We need a catch that holds a pool robot's lid shut and opens with one finger. It travels with the lid.

Datum: x rearward, y from the centre plane, z up. The fixed deck has a ledge 2.5 mm thick with its underside at z 262. Its rear edge is at x 48.2, with a gap 26 mm wide behind it. A finger reaches in from ahead of that edge and pushes rearward.

The lid has bosses for 2.9 mm screws, facing down at (101, ±45.5, 269). Its underside is at z 281.5 at x 113 and rises to z 281.7 at x 118. Deck and lid leave a visible gap 111 mm wide, from x 50 to 82, at about z 283; fill it flush. Below z 264, a servo occupies everything behind x 60.

The lid may push up with 30 N. Expect sun, chlorine and wet hands. Quantity: 40,000 a year.

One moulding can be cover plate, spring and catch, so there is no separate spring to corrode. ASA suits the sun and bends far enough.

A tab 24 mm wide and about 2.4 mm thick stands in a well under the plate. From its root to its barb is 26 mm. The barb reaches 1.3 mm under the deck's ledge. Pushing it clear strains the root by 1.5 × 2.4 × 1.3 / 26² = 0.7% and takes about 13 N, which one finger manages. The well leaves room behind the tab, and stays ahead of the servo.

The ledge pulls the latch down far ahead of its screws. Two arms therefore run back past the screws to heels under the lid. The heels are flat and the lid rises rearward, so they bear at their front edge, at x 113. With 30 N at the barb, the screws share 30 × 65 / 12 = 163 N, or 81 N each. Without the heels, the thin screw shelves would have to resist the tipping.

The plate follows the outer surface and has five shallow grooves.

The part in FreeCAD (millimetres):

```python
"""Latch."""

import math

import FreeCAD as App
import Part
from FreeCAD import Vector

HULL = [(-60, 112, 268, 2.2), (-25, 140, 283, 2.3), (10, 161, 291, 2.5), (50, 173, 283, 3.4), (100, 178, 284, 4.8), (170, 180, 286, 5.4), (250, 179, 282, 6.4), (325, 176, 273, 7.4), (390, 172, 261, 7.4)]
HULL_BASE, HULL_LEAN = 80, 0.026
NOSE = [(70, -49), (100, -46), (130, -39), (160, -28), (190, -12), (220, 7), (250, 27), (280, 52), (310, 82)]  # z and x on the centre line
NOSE_SAG, NOSE_HALF = 24, 192
STERN = {180: [(348, 0), (347.5, 60), (346, 105), (342, 133), (331, 154), (312, 168), (283, 176), (225, 192)], 260: [(327, 0), (327, 60), (326.5, 105), (324, 132), (318, 152), (305, 166), (282, 174), (224, 190)]}
SKIN = 3
REBATE = 1.3
SEAM = 0.4
LID_FRONT = [(102, 259), (68, 300)]
LATCH_HALF, LATCH_X, LATCH_SEAT, LATCH_HEEL = 55, 50, 269, (118, 281.4)
TAB_HALF = 12
TAB_ROOT = 236
KEEPER = (48.2, 262)
CATCH = 1.3
LATCH_SCREW = (101, 45.5, LATCH_SEAT)
SMALL = (2.9, 2.3, 6.2)


def oblong(x0, x1, y0, y1, z):
    return Part.makePolygon([Vector(x0, y0, z), Vector(x1, y0, z), Vector(x1, y1, z), Vector(x0, y1, z), Vector(x0, y0, z)])


def grown(box, by):
    return box[0] - by, box[1] + by, box[2] - by, box[3] + by


def beside(line, by):
    """The polyline that runs at a distance to the left of another."""
    ways = [(Vector(*b) - Vector(*a)).normalize() for a, b in zip(line, line[1:])]
    pairs = zip([ways[0], *ways], [*ways, ways[-1]])
    steps = [Vector(-a.y - b.y, a.x + b.x, 0) * (by / (1 + a.dot(b))) for a, b in pairs]
    return [(p[0] + s.x, p[1] + s.y) for p, s in zip(line, steps)]


def spline(points):
    """A smooth edge through the points, one unit of parameter apart."""
    curve = Part.BSplineCurve()
    curve.interpolate(Points=points, Parameters=[float(k) for k in range(len(points))])
    return curve.toShape()


def prism(box, z0, z1, draft):
    """The oblong drawn from height z0 to z1, narrowing on its way by the draft."""
    by = abs(z1 - z0) * math.tan(math.radians(draft))
    return Part.makeLoft([oblong(*box, z0), oblong(*grown(box, -by), z1)], True, True)


def across(points, y0, y1):
    """A polygon in x and z, drawn straight across the robot."""
    corners = [Vector(x, y0, z) for x, z in points]
    return Part.Face(Part.makePolygon([*corners, corners[0]])).extrude(Vector(0, y1 - y0, 0))


def slab(x0, x1, y0, y1, z0, z1):
    return Part.makeBox(x1 - x0, y1 - y0, z1 - z0, Vector(x0, y0, z0))


def paired(*solids):
    """The solids and their twins on the other side."""
    return [*solids, *(solid.mirror(Vector(0, 0, 0), Vector(0, 1, 0)) for solid in solids)]


def hull_row(x):
    """Half width, height and fullness at x, on smooth curves through the rows."""
    k = min(max(sum(row[0] <= x for row in HULL) - 1, 0), len(HULL) - 2)
    before, a, b, after = HULL[max(k - 1, 0)], HULL[k], HULL[k + 1], HULL[min(k + 2, len(HULL) - 1)]
    step = b[0] - a[0]
    t = (x - a[0]) / step
    return [(1 + 2 * t) * (1 - t) ** 2 * a[i] + t * t * (3 - 2 * t) * b[i] + step * t * (1 - t) * ((1 - t) * (b[i] - before[i]) / (b[0] - before[0]) - t * (after[i] - a[i]) / (after[0] - a[0])) for i in (1, 2, 3)]


def hull_section(x, depth):
    (half, top, n), ahead = hull_row(x), hull_row(x + 1)
    half, rise = half - depth * math.hypot(1, ahead[0] - half), top - HULL_BASE - depth * math.hypot(1, ahead[1] - top)
    points = []
    for angle in (0, 9, 17, 25, 32, 38, 44, 50, 57, 65, 73, 81):
        c, s = math.cos(math.radians(angle)), math.sin(math.radians(angle))
        reach = (c**n + s**n) ** (-1 / n)
        points.append(((half - HULL_LEAN * rise * s * reach) * c * reach, HULL_BASE + rise * s * reach))
    points = [Vector(x, y, z) for y, z in (*points, (0, HULL_BASE + rise), *[(-y, z) for y, z in points[::-1]])]
    return Part.Wire([spline(points), Part.makeLine(points[-1], points[0])])


def hull(depth):
    first, last = HULL[0][0], HULL[-1][0]
    return Part.makeLoft([hull_section(first + (last - first) * k / 14, depth) for k in range(15)], True, False, False, 8)


def ends(depth):
    sections, (low, high) = [], STERN
    for k, (z, x) in enumerate(NOSE):
        below, above = NOSE[max(k - 1, 0)], NOSE[min(k + 1, len(NOSE) - 1)]
        x += depth * math.hypot(1, (above[1] - below[1]) / (above[0] - below[0]))
        half = [(a[0] + (b[0] - a[0]) * (z - low) / (high - low), a[1] + (b[1] - a[1]) * (z - low) / (high - low)) for a, b in zip(STERN[low], STERN[high])]
        stern = [Vector(*p, z) for p in beside([(u, -v) for u, v in half[:0:-1]] + half, depth)]
        left, right = Vector(x + NOSE_SAG, -NOSE_HALF, z), Vector(x + NOSE_SAG, NOSE_HALF, z)
        nose = spline([right, Vector(x, 0, z), left])
        sections.append(Part.Wire([nose, Part.makeLine(left, stern[0]), spline(stern), Part.makeLine(stern[-1], right)]))
    return Part.makeLoft(sections, True, False, False, 8)


def skin(depth, zone):
    """What lies within a zone and deeper than that under the skin."""
    return zone.common(hull(depth)).common(ends(depth))


def shell(zone):
    """The skin's wall within a zone."""
    return skin(0, zone).cut(skin(SKIN, zone))


def post_rib(x0, x1, y0, y1, z0, z1, draft=0.6):
    """A rib of that plan at z1 that thickens toward its root at z0."""
    return prism(grown((x0, x1, y0, y1), abs(z1 - z0) * math.tan(math.radians(draft))), z0, z1, draft)


def latch_rear(z):
    (x0, z0), (x1, z1) = LID_FRONT
    return x0 - 2 * SEAM + (x1 - x0) * (z - z0) / (z1 - z0)


def latch_zone():
    return across([(LATCH_X + 0.7, 268), (latch_rear(268), 268), (latch_rear(300), 300), (LATCH_X + 1.1, 300)], -LATCH_HALF, LATCH_HALF)


def latch_well():
    """The room into which the tab bends."""
    return post_rib(30, LATCH_X + 5.9, -TAB_HALF - 1.1, TAB_HALF + 1.1, 290, TAB_ROOT)


def tab_face():
    """The tab's front, from its foot up to the barb."""
    x, z = KEEPER
    return [(x + 1.8, TAB_ROOT - 2.3), (x + 0.9, z - 9), (x - CATCH, z - 1), (x - CATCH, z - 0.2)]


def arm_back():
    """The top edge of the latch's arms, from the plate to the heel that bears under the lid."""
    heel, top = LATCH_HEEL
    return [*[(latch_rear(z) - 0.1, z) for z in (280.3, 279)], (heel - 6, 279), (heel - 5, top), (heel, top)]


(x, y, seat), (keeper, hook), (heel, top), low = LATCH_SCREW, KEEPER, LATCH_HEEL, TAB_ROOT - 2.3

part = shell(latch_zone())
rebate = hull(REBATE)
part = part.cut([slab(62, 74, v - 2, v + 2, 275, 300).cut(rebate) for v in (-36, -18, 0, 18, 36)])

for rib in (post_rib(LATCH_X + 1.9, LATCH_X + 8, -TAB_HALF - 3.1, TAB_HALF + 3.1, 290, low), post_rib(LATCH_X + 6.6, LATCH_X + 9, 4.5 - y, y - 4.5, 290, seat - 1)):
    part = part.fuse(skin(SKIN - 0.5, rib))

arm = [(LATCH_X + 7, 280.3), *arm_back(), (heel - 0.5, top - 7), (x + 7, seat - 2.5), (LATCH_X + 7.3, seat - 2.5)]
part = part.fuse(paired(across(arm, y - 8, y).common(post_rib(40, 130, y - 6.4, y - 4.2, 283, seat - 2.5))))
part = part.fuse(paired(slab(x - 6, x + 5, y - 5, y + 5, seat - 2.5, seat), prism((x - 6, x + 5, y - 5.5, y - 3.7), seat, 279, 0.6)))
part = part.cut(paired(Part.makeCylinder((SMALL[0] + 0.3) / 2, 3, Vector(x, y, seat - 3))))
part = part.cut(latch_well())

tab = [*tab_face(), (keeper + 0.4, hook - 0.2), (keeper + 0.6, hook + 13), (keeper + 2.4, hook + 14.5), (keeper + 2.7, hook), (keeper + 4.1, TAB_ROOT), (LATCH_X + 4, TAB_ROOT), (LATCH_X + 4, low)]
part = part.fuse(across(tab, -20, 20).common(prism((40, 60, -TAB_HALF, TAB_HALF), low, 280, 0.6)))

result = part.removeSplitter()
Part.show(result)
```
